- Holds the seal ring on the moving plug of a check valve, and centres the plug as it closes upward.
- Plug: 88 mm across, with a raised land on top, 74.6 mm across and 5 mm high. The ring lies round the land: 74.6 mm bore, 5.7 mm cord.
- The land has four M4 threads, 10 mm deep, on a 48 mm circle.
- Seat above: a cone narrowing from 94 to 82 mm over 6 mm of height, then an 82 mm bore. The ring must reach the cone.
- The plug is lifted only by back flow, so every gram counts.
- Damp air and water; up to 1 bar when shut.
- 150 a year.

A flat disc does both jobs. It lies on the land and overlaps the ring, and its edge runs into the seat's bore over the last of the lift.

The diameter is 80 mm. That leaves 1 mm all round in the 82 mm bore, so it enters freely but still centres the ring. It also covers the ring by 2.7 mm, about to the middle of the cord: enough to hold it, with the outer half free to meet the cone. As the cord is 0.7 mm thicker than the land is high, the disc nips it when screwed down.

The material is stainless 304, 2 mm thick, laser cut and tumbled to take off burrs that could cut the rubber. The disc weighs about 70 g; a 24 mm hole in the middle saves 7 g. Four 4.5 mm holes take the M4 screws.

The part in FreeCAD (millimetres):

```python
"""Poppet guide."""

import FreeCAD as App
import Part
from FreeCAD import Vector
import math

GUIDE_D = 80
GUIDE_T = 2
bore = 24
thickness = GUIDE_T

guide = Part.makeCylinder(GUIDE_D / 2, thickness)
holes = [Part.makeCylinder(bore / 2, thickness)]
for i in range(4):
    a = math.radians(45 + i * 90)
    pos = Vector(24 * math.cos(a), 24 * math.sin(a), 0)
    holes.append(Part.makeCylinder(4.5 / 2, thickness, pos))

result = guide.cut(holes)
Part.show(result)
```
